Behind a servo motor's rear shield, this housing covers the encoder and carries the feedback socket; 1,500 a year. Stations count back from the mounting face, angles clockwise from the top, seen from the front: the shield's 65.96 mm ring ends at 100.6 as a stop, with a gasket from 95 to 97.6, and its M4 threads on radius 38.4 from 35° take screws 80 mm long, tips at 85. Inside, the encoder's anchor reaches radius 31.3 up to 103, leads reach radius 28.5, and a wire loop reaches 165. A lid with a 62 x 1.5 mm O-ring and four M3 screws on radius 38.4 from 55° closes the rear; the socket's gasketed block sits 37 mm above the axis at 143.5, M3 screws 13 right, 23 ahead and 13 left, 23 behind, and passes a 20 mm wide plug. The motor's four mounting screws, on radius 50 from 45°, need free corners; dust stays out.

The section is constant from end to end, so the housing is sawn from an extruded 6063 profile that already contains the 62 mm bore and the four screw passages. Drilling those 72 mm deep would cost time on every piece.

At the front, a 66 mm register is turned to station 100.6, where its shoulder meets the shield's ring. The metal contact fixes the gasket's squeeze. A 64 mm relief runs on to 104 and clears the anchor's ears by 0.7 mm.

The rear face lies at 170, 5 mm behind the wire loop. The 80 mm screws sit in 5 mm counterbores there. The O-ring groove has two walls, and its inner wall of 63.6 mm stretches the 62 mm ring by 2.6%, so the ring stays put with the lid off.

On top, a 25 mm hole passes the plug with a grommet fitted. The block's two M3 holes are blind, so dust can't get in along the threads.

CAD program (build123d, mm):

```python
"""Rear housing. z is the station behind the mounting face, on the motor's axis; x points up and y to the right, seen from the front."""

import math
from build123d import *

LEAD = 0.5  # lead-in chamfer
PITCH = {2.5: 0.45, 3: 0.5, 4: 0.7}
CLEARANCE = {2.5: 2.9, 3: 3.4, 4: 4.5}
TAP_MOUTH = 0.2
DRILL_POINT = 140
CORD_GROOVE_W = 2
CORD_GROOVE_DEPTH = 1.2
FLAT, RECESS, RECESS_ROOT = 37, 27, 33  # from the axis: flats, walls of the corner recesses, foot of these walls
ROOT_R = 1
STATOR_BORE = 66
BODY_SCREW_R, SHIELD_SCREW_ANGLE, REAR_SCREW_ANGLE, BODY_CBORE, BODY_CBORE_DEPTH = 38.4, 55, 35, 7.5, 5
RISER_THREAD = 5.2
SHIELD_END = 95
SHIELD_RING_END = 100.6
BAND_FITTED = 2.6
REAR_FROM, REAR_END, REAR_BORE = SHIELD_END + BAND_FITTED, 170, 62
EAR_ROOM_D, EAR_ROOM_END = 64, 104  # round the ears of the encoder's anchor
LOOM_HOLE_D = 25  # passes the encoder's plug
LID_THREAD = 8
LID_GROOVE_D = 63.6  # inner wall of the groove: the ring is stretched onto it, and stays there
FEEDBACK_AT = 143.5
RISER_L = 35.5
EAR_W = 9.5
EAR_SCREW_X = 23
EAR_SCREW_Y = (RISER_L - EAR_W) / 2
EAR_SCREWS = [(EAR_SCREW_X, EAR_SCREW_Y), (-EAR_SCREW_X, -EAR_SCREW_Y)]
TURNED_EAR_SCREWS = [(y, -x) for x, y in EAR_SCREWS]


def polar(radius, angle):
    return radius * math.cos(math.radians(angle)), radius * math.sin(math.radians(angle))


def circle_of(radius, count, start=0):
    return [polar(radius, start + 360 * k / count) for k in range(count)]


def repeated(corners, count):
    turns = [polar(1, 360 * k / count) for k in range(count)]
    return [(x * c - y * s, x * s + y * c, r) for c, s in turns for x, y, r in corners]


PLAIN_OUTLINE = repeated([(RECESS_ROOT, -RECESS, ROOT_R), (FLAT, -RECESS, 0.8), (FLAT, RECESS, 0.8), (RECESS_ROOT, RECESS, ROOT_R)], 4)


def rounded(corners):
    """For each corner: where its arc begins, its middle, where it ends, and its radius, negative for a turn to the right."""
    arcs = []
    for before, (x, y, r), after in zip(corners[-1:] + corners[:-1], corners, corners[1:] + corners[:1]):
        tip = Vector(x, y)
        back, on = (Vector(*before[:2]) - tip).normalized(), (Vector(*after[:2]) - tip).normalized()
        half = math.radians(back.get_angle(on)) / 2
        middle = tip + (back + on).normalized() * (r / math.sin(half) - r)
        arcs.append((tip + back * r / math.tan(half), middle, tip + on * r / math.tan(half), math.copysign(r, on.cross(back).Z)))
    return arcs


def outline(corners, z=0, holes=()):
    """A sketch of these corners at station z, with round holes (diameter, places)."""
    arcs = rounded(corners)
    with BuildSketch(Plane.XY.offset(z)) as sketch:
        with BuildLine():
            for (start, middle, end, r), following in zip(arcs, arcs[1:] + arcs[:1]):
                if r:
                    ThreePointArc(start, middle, end)
                Line(end, following[0])
        make_face()
        for d, places in holes:
            with Locations(*places):
                Circle(d / 2, mode=Mode.SUBTRACT)
    return sketch.sketch


def half_section(points):
    """A sketch of (radius, z) points, to revolve about z."""
    with BuildSketch(Plane.XZ) as sketch:
        with BuildLine():
            Polyline(*points, close=True)
        make_face()
    return sketch.sketch


def to_axis(points):
    return [(0, points[0][1]), *points, (0, points[-1][1])]


def annulus(outside, bore, z=0):
    with BuildSketch(Plane.XY.offset(z)) as sketch:
        Circle(outside / 2)
        Circle(bore / 2, mode=Mode.SUBTRACT)
    return sketch.sketch


def tap_drill(d):
    return round(d - PITCH[d], 2)


def drill_tip(d):
    return d / 2 / math.tan(math.radians(DRILL_POINT / 2))


def drill_depth(d, thread):
    return thread + 2 * PITCH[d]


def tapped_hole(d, thread, through=False):
    """A hole from z = 0 downward, with its chamfered mouth and, if blind, the tap drill's end."""
    points = [(d / 2 + TAP_MOUTH, 0), (d / 2, -TAP_MOUTH), (d / 2, -thread)]
    core, deep = tap_drill(d), drill_depth(d, thread)
    end = [(0, -thread)] if through else [(core / 2, -thread), (core / 2, -deep), (0, -deep - drill_tip(core))]
    with BuildPart() as hole:
        revolve(half_section([(0, 0), *points, *end]), Axis.Z)
    return hole.part


def from_rear(z, places):
    return [Location((x, y, z)) for x, y in places]


def from_top(station, places):
    """Places on the top flat of a housing, to the right of and behind that station."""
    return [Plane((FLAT, x, station + y), (0, 1, 0), (1, 0, 0)).location for x, y in places]


SHIELD_SCREWS = LID_SCREWS = circle_of(BODY_SCREW_R, 4, SHIELD_SCREW_ANGLE)
REAR_SCREWS = circle_of(BODY_SCREW_R, 4, REAR_SCREW_ANGLE)
TOP_WALL = 9  # the most that a through hole in the top flat runs before it breaks into the bore
REAR_REGISTER = [(STATOR_BORE / 2 + LEAD, REAR_FROM), (STATOR_BORE / 2, REAR_FROM + LEAD), (STATOR_BORE / 2, SHIELD_RING_END),
                 (EAR_ROOM_D / 2, SHIELD_RING_END), (EAR_ROOM_D / 2, EAR_ROOM_END), (REAR_BORE / 2, EAR_ROOM_END)]
REAR_VOIDS = [(REAR_BORE, [(0, 0)]), (CLEARANCE[4], REAR_SCREWS)]

with BuildPart() as housing:
    extrude(outline(PLAIN_OUTLINE, REAR_FROM, REAR_VOIDS), REAR_END - REAR_FROM)
    revolve(half_section(to_axis(REAR_REGISTER)), Axis.Z, mode=Mode.SUBTRACT)
    extrude(annulus(LID_GROOVE_D + 2 * CORD_GROOVE_W, LID_GROOVE_D, REAR_END), -CORD_GROOVE_DEPTH, mode=Mode.SUBTRACT)
    with Locations(*from_rear(REAR_END, REAR_SCREWS)):
        Hole(BODY_CBORE / 2, BODY_CBORE_DEPTH)
    with Locations(*from_rear(REAR_END, LID_SCREWS)):
        add(tapped_hole(3, LID_THREAD), mode=Mode.SUBTRACT)
    with Locations(*from_top(FEEDBACK_AT, TURNED_EAR_SCREWS)):
        add(tapped_hole(3, RISER_THREAD), mode=Mode.SUBTRACT)
    with Locations(*from_top(FEEDBACK_AT, [(0, 0)])):
        CounterSinkHole(LOOM_HOLE_D / 2, LOOM_HOLE_D / 2 + LEAD, TOP_WALL, 90)

result = housing.part
```
